- Insulates the inner face of a steel side panel from loose 230 V wiring behind it. The panel has no earth wire.
- Glued to the panel, and enters the housing's opening as the panel is closed.
- The opening, in mm from the foot of the housing's guide face (x rearwards, z up): (33, 44), (108, 44), (125, 78), (106, 124), (85, 163), (62, 202), (48, 209), (33, 203), corners rounded 6. Its walls taper inwards by 3 degrees.
- Warm, slightly oily air; wires may rub on it.
- 4,000 a year, two per machine.

Wherever a wire can reach the panel through the opening, something must lie between them. A film glued to the steel does that without an earth lead to unplug at each service.

I choose polycarbonate, 0.5 mm thick. It is tough enough for wires that rub on it, and its dielectric strength is far above what 230 V asks. It is still thin enough to cut with a steel-rule die, a cheap tool for a flat shape at this number.

The outline is the opening's, drawn in by 0.6 mm all round. The liner then enters with the panel even if it is glued slightly off its place, and the strip left bare is too narrow for an insulated wire to lie in. The corners keep a radius of 5.4 mm, which the bent rule can follow.

The part in OpenSCAD (millimetres):

```openscad
// Panel liner. Insulation between the wiring and the side panel, which has no earth wire.

$fn = 96;

WINDOW = [[33, 44], [108, 44], [125, 78], [106, 124], [85, 163], [62, 202], [48, 209], [33, 203]];
WINDOW_R = 6;
LINER_GAP = 0.6;
LINER_T = 0.5;

module liner() {
    linear_extrude(height = LINER_T)
        offset(r = WINDOW_R - LINER_GAP)
            offset(delta = -WINDOW_R)
                polygon(WINDOW);
}

liner();
```
